We need 300 impellers a year for a water pump: 60 m3/h at 27 m, 1760 rpm, clockwise seen from the motor. Water reaches 120 °C, with scale up to 8 mm. The pump may stand idle for months.

Count along the shaft from the end of the shaft sleeve, which the hub bears on. The shaft seat is 21.98 mm across, with a 6 × 6 × 36 mm key centred at 27, driving 40.5 N m. A clamping washer with a 21.8 mm pilot bears on the hub at 50. The seal's spring holder, bore 34.87 mm, sits from 2 to 6.

The outlet must be centred at 38. Room is 266 mm across, between a flat wall at 23 and a front wall that cones from 51 at the rim to 57 near the eye. Leakage is limited in two fixed bores of 92.45 mm, from 9 to 22 and from 66 to 84. The suction bore is 76.2 mm.

Head and speed set the diameter: 254 mm gives a tip speed of 23.4 m/s. The outlet is 12 mm wide, so 8 mm scale passes. Six vanes, 4.5 mm thick, curve back from the way of rotation and end at about 24 degrees.

Closed passages need a core, so it is sand cast. Phosphor bronze does not rust in the fine gaps during idle months. The outside is turned, except for the hollow round the hub.

Each shroud carries a 92 mm ring, which leaves 0.45 mm on diameter in the fixed bores. Six 6 mm holes inside the rear ring let the pressure behind the hub escape to the eye, which cuts axial thrust.

The hub is 50 mm long. The key bears on about 88 mm2 of it, so 40.5 N m at 11 mm radius gives 42 MPa. Its 34.9 mm nose takes the spring holder with a light press. The impeller is balanced after machining.

The model, in build123d:

```python
"""Impeller. x runs along the shaft from the motor toward the suction; the sleeve's end, from which the brief counts, lies at x = -54."""

import math
from build123d import *

IMPELLER_X = -16  # middle of its outlet
IMPELLER_D, EYE_D, OUTLET_B, SHROUD_T = 254, 80, 12, 4.5
VANES, VANE_T, VANE_START_R, VANE_WRAP, VANE_RADIUS = 6, 4.5, 46, 100, 95
RING_D = 92
RING_X = IMPELLER_X + 28
RING_L = 18
HUB_BACK, HUB_FRONT, BACK_RING_X, BALANCE_R, BALANCE_HOLE = IMPELLER_X - 32, IMPELLER_X + 12, IMPELLER_X - 26, 32, 6
HUB_NOSE = HUB_BACK - 6  # the hub's nose carries the seal's spring holder, and bears on the sleeve
SLEEVE_D = 34.925
SHAFT_TIP_D = 22
IMPELLER_KEY = (6, 6, 36, 7.5)


def polar(r, angle):
    """y and z at radius r from the shaft."""
    return -r * math.sin(math.radians(angle)), r * math.cos(math.radians(angle))


def outline(corners, plane=Plane.XY):
    """A closed sketch through corners (u, v) or (u, v, radius)."""
    with BuildSketch(plane) as sketch:
        Polygon(*[corner[:2] for corner in corners], align=None)
        for radius in sorted({corner[2] for corner in corners if corner[2:]}):
            rounded = [corner[:2] for corner in corners if radius in corner[2:]]
            fillet(sketch.vertices().filter_by(lambda vertex: any(math.dist(at, (vertex.X, vertex.Y)) < 0.001 for at in rounded)), radius)
    return sketch.sketch


def round_shaft(corners):
    """The half section between corners (x, r) and the shaft's axis."""
    return outline([(corners[0][0], 0), *corners, (corners[-1][0], 0)])


def keyway_top(key_size):
    """How far a hub's keyway reaches from the axis."""
    _, high, _, floor = key_size
    return floor + high + 0.3


IMPELLER_R, EYE_X = IMPELLER_D / 2, RING_X + RING_L - 2
PASSAGE_BACK = IMPELLER_X - OUTLET_B / 2
RIM_BACK, RIM_FRONT = PASSAGE_BACK - SHROUD_T, PASSAGE_BACK + OUTLET_B + SHROUD_T
HUB_SPIGOT = [(HUB_NOSE, SLEEVE_D / 2 - 0.4), (HUB_NOSE + 1.5, SLEEVE_D / 2), (HUB_BACK, SLEEVE_D / 2, 0.5)]
HUB_HOLLOW = [(HUB_BACK, 24), (RIM_BACK - 1, 25, 3), (RIM_BACK - 1, 38.5, 3), (BACK_RING_X, 39.5)]
BACK_SHROUD = [(BACK_RING_X, RING_D / 2 - 0.5), (BACK_RING_X + 1, RING_D / 2), (RIM_BACK, RING_D / 2, 3), (RIM_BACK, IMPELLER_R - 0.5), (RIM_BACK + 0.5, IMPELLER_R)]
FRONT_SHROUD = [(EYE_X, RING_D / 2 - 0.5), (EYE_X - 1, RING_D / 2), (IMPELLER_X + 17, RING_D / 2, 8), (RIM_FRONT, IMPELLER_R - 0.5), (RIM_FRONT - 0.5, IMPELLER_R)]
IMPELLER_BORE = [(HUB_NOSE, SHAFT_TIP_D / 2 + 0.5), (HUB_NOSE + 0.5, SHAFT_TIP_D / 2), (HUB_FRONT - 0.5, SHAFT_TIP_D / 2), (HUB_FRONT, SHAFT_TIP_D / 2 + 0.5)]


def passage_front(r):
    """Where the front shroud's inner face lies: the passages widen from the rim toward the eye."""
    return PASSAGE_BACK + OUTLET_B + 0.075 * (IMPELLER_R - r)


def impeller_passages(stock=0, prints=14):
    """The core: from the eye to the rim, between vanes that curve back from the way of rotation"""
    rim, eye, nose = IMPELLER_R + prints, EYE_X + prints, HUB_FRONT + stock
    with BuildPart() as passages:
        revolve(round_shaft([(nose, 20 - stock / 6), (PASSAGE_BACK, 23, 14), (PASSAGE_BACK, rim), (passage_front(rim), rim),
                             (passage_front(EYE_D / 2), EYE_D / 2, 12), (eye, EYE_D / 2)]), Axis.X)
        with BuildSketch(Plane.YZ.offset(IMPELLER_X - OUTLET_B)):
            with BuildLine(mode=Mode.PRIVATE) as camber:
                RadiusArc(polar(VANE_START_R, 0), polar(IMPELLER_R + 5, -VANE_WRAP), VANE_RADIUS)
            with PolarLocations(0, VANES):
                SlotArc(camber.edge(), VANE_T)
        extrude(amount=40, mode=Mode.SUBTRACT)
        fillet(passages.edges(Select.NEW), 2)
    return passages.part


with BuildPart() as impeller:
    revolve(outline([*HUB_SPIGOT, *HUB_HOLLOW, *BACK_SHROUD, *reversed(FRONT_SHROUD), (EYE_X, SHAFT_TIP_D), *reversed(IMPELLER_BORE)]), Axis.X)
    add(impeller_passages(), mode=Mode.SUBTRACT)
    with BuildSketch(Plane.YZ):
        Rectangle(IMPELLER_KEY[0], keyway_top(IMPELLER_KEY), align=(Align.CENTER, Align.MIN))
        with PolarLocations(BALANCE_R, VANES):
            Circle(BALANCE_HOLE / 2)
    extrude(amount=-HUB_NOSE, both=True, mode=Mode.SUBTRACT)

result = impeller.part
```
